Behind an electric motor turns a plastic fan, 146 mm across, which must be guarded from fingers and must blow its air forward over the motor's 166 mm shell. Taking the shaft axis and the plane of the cover's four fixing points as datum, those points are M5 threads in lugs at 45° whose outer faces lie 93.65 mm from the axis; the shell ends 9 mm ahead of the plane, the fan turns from 16 to 40.5 mm behind it, and the floor is 88.9 mm below the axis. The place is splashed with water, and 3,000 covers are needed a year.

A round cup of 1.2 mm DC01 sheet, drawn in one stroke, pierced and painted, guards the fan and guides the air. It is 190 mm across and 59 mm deep, a mild draw, with a 24 mm radius at the back edge.

Its inside just passes over the lugs and, except at the bottom, leaves the air a gap 10.8 mm wide outside the line of the shell. A full circle would reach 95 mm below the axis, 6 mm into the floor, so the underside is cut to a flat at 87.5 mm.

Air enters through 7.5 mm square holes on a 10 mm pitch, too small for a finger. The back stands 10.3 mm clear of the blades. Two 6 mm holes in the flat let water out. The screw holes are also 6 mm, so the M5 screws find their threads even if the drawn cup is slightly out of round.

The model, in FreeCAD:

```python
"""Fan cover.

Z runs forward along the shaft axis, with z = 0 at the cover's open front edge,
7 mm ahead of the plane of the fixing points; the floor is toward -Y.
COWL_FRONT and COWL_SCREW_Z are measured from the motor's front face.
"""

from math import atan2, hypot, pi, sqrt

import FreeCAD as App
import Part
from FreeCAD import Vector

COWL_D, COWL_FRONT, COWL_L, COWL_R, COWL_FLAT, COWL_SCREW_Z, COWL_HOLE = 190, -237, 59, 24, 87.5, -244, 6
SHEET = 1.2

GRILLE_HOLE, GRILLE = 7.5, [(x, y) for x in range(-65, 66, 10) for y in range(-55, 66, 10) if 20 < hypot(x, y) < 72]


def cowl_form(inset):
    """A round block with a flat at -Y, rounded corners and a rounded back edge."""
    radius, flat, corner = COWL_D / 2 - inset, COWL_FLAT - inset, 30 - inset
    # centre of the corner arc, and the angle where it meets the large arc
    y = corner - flat
    x = sqrt((radius - corner) ** 2 - y**2)
    a = atan2(y, x)
    up = Vector(0, 0, 1)
    outline = [
        Part.LineSegment(Vector(-x, -flat, 0), Vector(x, -flat, 0)),
        Part.Arc(Part.Circle(Vector(x, y, 0), up, corner), -pi / 2, a),
        Part.Arc(Part.Circle(Vector(0, 0, 0), up, radius), a, pi - a),
        Part.Arc(Part.Circle(Vector(-x, y, 0), up, corner), pi - a, 3 * pi / 2),
    ]
    face = Part.Face(Part.Wire([curve.toShape() for curve in outline]))
    block = face.extrude(Vector(0, 0, inset - COWL_L))
    back_edges = [e for e in block.Edges if e.BoundBox.ZMax < -COWL_L / 2]
    return block.makeFillet(COWL_R - inset, back_edges)


cowl = cowl_form(0).cut(cowl_form(SHEET))

grille = [
    Part.makeBox(
        GRILLE_HOLE, GRILLE_HOLE, 2 * SHEET,
        Vector(x - GRILLE_HOLE / 2, y - GRILLE_HOLE / 2, -COWL_L),
    )
    for x, y in GRILLE
]
cowl = cowl.cut(grille)

# each bar makes two opposite screw holes
screw_bar = Part.makeCylinder(
    COWL_HOLE / 2,
    COWL_D + 2,
    Vector(-COWL_D / 2 - 1, 0, COWL_SCREW_Z - COWL_FRONT),
    Vector(1, 0, 0),
)
for angle in (45, 135):
    cowl = cowl.cut(screw_bar.rotated(Vector(0, 0, 0), Vector(0, 0, 1), angle))

drains = [
    Part.makeCylinder(COWL_HOLE / 2, COWL_FLAT + 1, Vector(x, 0, -23), Vector(0, -1, 0))
    for x in (-22, 22)
]
cowl = cowl.cut(drains)

result = cowl
Part.show(result)
```
